A worm gearmotor drives a roller by chain along the outside of an upright hopper wall. It needs a mount that holds it off the wall and lets the chain be tightened.

Datum: the output shaft's axis at mid-adjustment, on the wall's face; u along the chain, which leaves toward −u; v across; z out from the wall.
- Gear face at z = 38, with four M5 threads on a 55 mm circle at 45° to u; a 20 mm hub in its middle.
- Pinion on the shaft: chain centre at z = 15, chain sweeping a radius of 30.
- Four M6 threads in the wall at u = ±18, v = ±57.
- Adjustment: 10 mm in all, along u.
- A chain guard, 76 mm wide and 25 mm high, ends at u = −35.
- The motor, 70 mm across and centred on v = 26, begins at u = 40 and comes down to z = 25.
- Fingers must not reach the pinion from the +u end.
- Load: 490 N of chain pull at peak; the motor weighs 2.6 kg.
- Damp, sandy, ammonia.
- 60 a year.

The pinion has to run between wall and gearbox, so the mount bridges it: a hat section 38 mm high, its top 86 mm wide, with feet out to 136 mm. Between the webs there are 80 mm, which clears the chain's 60 by 10 on each side. One end stays open for the chain. At the other a flap folds down from the top in front of the pinion.

Both ends are shut to fingers. At the +u end a flap 68 mm wide all the way down would leave a gap of 8.5 mm to each web, 20 mm from the chain; ISO 13857 asks for 80 mm behind a slot that wide. So below its bend the flap widens to 86 mm, which leaves 6 mm, and there 10 mm of distance is enough. Beside the bend about 7 mm stay open, which ask for 20 mm, and the chain is 21 mm away. At the other end a hat that stopped at u = −30 would leave 10 mm open between the chain guard's top and its own, and 14 mm once the chain is fully tightened, right over the chain. So the hat runs on to u = −45, over the guard, with a strip 8 mm high welded under the end of its top. That leaves 2 mm, and under 4 mm at the guard's corners, where 2 mm of distance is enough. The guard has to be slipped in under the hat before it is screwed down.

It is 3 mm 304, laser-cut and folded; 60 pieces a year would never pay for a pressing. The webs stand in line with the chain, the stiff way. The taut run pulls about 25 mm to one side of the shaft's axis, so the nearer web takes about 390 N of the 490: at most 23 mm off the chain's line, over 75 mm of length, that is about 3 MPa.

The slots in the feet give the 10 mm of adjustment. The hat is 75 mm long, so even with the chain fully tightened it still covers the last 5 mm of the chain guard. A 24 mm hole clears the gear's hub, and four 5.5 mm holes take its screws.

CAD program (CadQuery, mm):

```python
"""Motor mount."""

import cadquery as cq

PLATE_T = 3
BLUNT_R = 3
CLEAR = {2.5: 3, 3: 3.4, 4: 4.5, 5: 5.5, 6: 6.6, 8: 9, 10: 11, 16: 17}
SLOT_TRAVEL = 10  # for tensioning the chain
GEAR_PCD = 55
MOUNT_H = 38
MOUNT_HALF = 43
MOUNT_FOOT = 68
MOUNT_L = 60
COVER_L = 15  # how far the hat runs on over the chain guard
STRIP_H = 8  # closes the hat's end down to the guard
STRIP_PLAY = 1  # to each web
MOUNT_BOLTS = [(u, v) for u in (-18, 18) for v in (-57, 57)]
SHAFT_SLOT = 24

length = MOUNT_L
hole = SHAFT_SLOT
d = 5

flap, flap_half = length / 2 + 3 * PLATE_T, MOUNT_HALF - 3 * PLATE_T
start, bend = -length / 2 - COVER_L, PLATE_T + 1
inside, side = MOUNT_H - PLATE_T, MOUNT_HALF - PLATE_T - STRIP_PLAY
web = MOUNT_HALF - PLATE_T


def corners(*points):
    """Picks the edges along x that pass through the points (y, z), on both sides of the mount."""
    return lambda edge: (round(abs(edge.Center().y), 3), round(edge.Center().z, 3)) in points


hat = (
    cq.Workplane("YZ", origin=(start, 0, 0))
    .polyline([
        (MOUNT_FOOT, PLATE_T), (MOUNT_HALF, PLATE_T), (MOUNT_HALF, MOUNT_H),
        (-MOUNT_HALF, MOUNT_H), (-MOUNT_HALF, PLATE_T), (-MOUNT_FOOT, PLATE_T),
        (-MOUNT_FOOT, 0), (-web, 0), (-web, inside),
        (web, inside), (web, 0), (MOUNT_FOOT, 0),
    ])
    .close()
    .extrude(length / 2 - start)
)
hat = hat.edges("|X").filter(corners((MOUNT_HALF, PLATE_T), (web, inside))).fillet(bend)
hat = hat.edges("|X").filter(corners((web, 0), (MOUNT_HALF, MOUNT_H))).fillet(bend + PLATE_T)
hat = hat.edges("|Z and (<Y or >Y)").fillet(BLUNT_R)

end_flap = (
    cq.Workplane("XZ")
    .moveTo(flap, PLATE_T)
    .lineTo(flap, inside - bend)
    .tangentArcPoint((flap - PLATE_T - bend, MOUNT_H), relative=False)
    .lineTo(0, MOUNT_H)
    .lineTo(0, inside)
    .lineTo(flap - PLATE_T - bend, inside)
    .tangentArcPoint((flap - PLATE_T, inside - bend), relative=False)
    .lineTo(flap - PLATE_T, PLATE_T)
    .close()
    .extrude(flap_half, both=True)
)

# Below its bend the flap widens to cover the webs' ends
wide_flap = (
    cq.Workplane("XY", origin=(flap - PLATE_T, 0, PLATE_T))
    .box(PLATE_T, 2 * MOUNT_HALF, inside - bend - PLATE_T, centered=(False, True, False))
    .edges("|X and <Z")
    .fillet(BLUNT_R)
)

# The strip over the chain guard, welded in, its upper corners cut clear of the hat's bends
strip = (
    cq.Workplane("YZ", origin=(start, 0, 0))
    .polyline([
        (-side, inside - STRIP_H), (side, inside - STRIP_H), (side, inside - bend),
        (side - bend, inside), (bend - side, inside), (-side, inside - bend),
    ])
    .close()
    .extrude(PLATE_T)
)

mount = hat.union(end_flap).union(wide_flap).union(strip)
mount = (
    mount.copyWorkplane(cq.Workplane("XY", origin=(0, 0, MOUNT_H)))
    .pushPoints([(0, 0)])
    .hole(hole)
    .polarArray(GEAR_PCD / 2, 45, 360, 4)
    .hole(CLEAR[d])
    .pushPoints(MOUNT_BOLTS)
    .slot2D(SLOT_TRAVEL + CLEAR[6], CLEAR[6])
    .cutBlind(-2 * MOUNT_H)
)

result = mount
```
